A microplate of up to 100 g circles in a mixer's tray at 2,200 rpm, and two pads on the left must together push it against the right wall with at least 9.3 N; this one belongs in the front corner. Its seat is an upright wall that rises 9.7 mm above the tray floor and is flat for only 6 mm, between a slit and the rounded corner; the plate's skirt stands on the floor 2.0 mm from that wall, and its flange may be high or low. Users press the plate in from above with at most 25 N, shared by four pads, the tray is wiped with detergent or 70% ethanol, and 3,000 of these pads are needed a year.

The pad has to give way by a millimetre and still push firmly, so I use very firm foam. It is cut from a bevelled, self-adhesive strip, which needs no mould and gives every pad the same section.

The corner's flat allows a width of 5.5 mm. At the foot the pad is 3 mm thick over a height of 2 mm, and the skirt squeezes this nose by 1 mm, a third. With the start of the ramp above it, about 5.5 x 3 mm is pressed. At an estimated 0.35 MPa, still to be tested, that gives 5.8 N, against the 4.7 N that is this pad's share. A nose only 1 mm high would give 3.8 N.

Above the nose a ramp 2.8 mm high thins the pad to 1.5 mm and leads the plate down. The thin top stays 0.5 mm clear of the seated skirt, so only the lowest 4 mm is gripped. A high flange fills that, but a low one is only about 2.4 mm high: it presses some 13 mm² and gets 4.6 N, just under this pad's share. The other pad on the left, 7 mm wide with a nose 1.3 mm high, then gives about 5.1 N, so the pair reaches 9.7 N against 9.3 N. That leaves hardly any reserve, and the plate standard lets a low flange be only 2.0 mm high: the pair then gives 3.9 + 4.6 = 8.5 N, which misses the need. So all four pads must be of a firmer foam, with at least 0.40 MPa when squeezed by a third. That gives 9.7 N with such a flange, and the force to press the plate in rises from about 19 N to 22 N, still within 25 N. The foam must be tested with a low flange too.

The part in build123d (millimetres):

```python
"""Low bumper, lying on its glued back: z = 0 is the face of the wall, y = 0 the tray floor, and y runs up the wall."""

from build123d import *

BUMPER_T = (3, 1.5)
BUMPER_RAMP = 2.8
LOW_BUMPER = (5.5, 6, 2)  # in the front left corner


def bumper_profile(size):
    (_, high, nose), (thick, thin) = size, BUMPER_T
    return [(0, 0), (high, 0), (high, thin), (nose + BUMPER_RAMP, thin), (nose, thick), (0, thick)]


size = LOW_BUMPER

with BuildPart() as pad:
    with BuildSketch(Plane.YZ):
        Polygon(*bumper_profile(size), align=None)
    extrude(amount=size[0] / 2, both=True)

result = pad.part
```
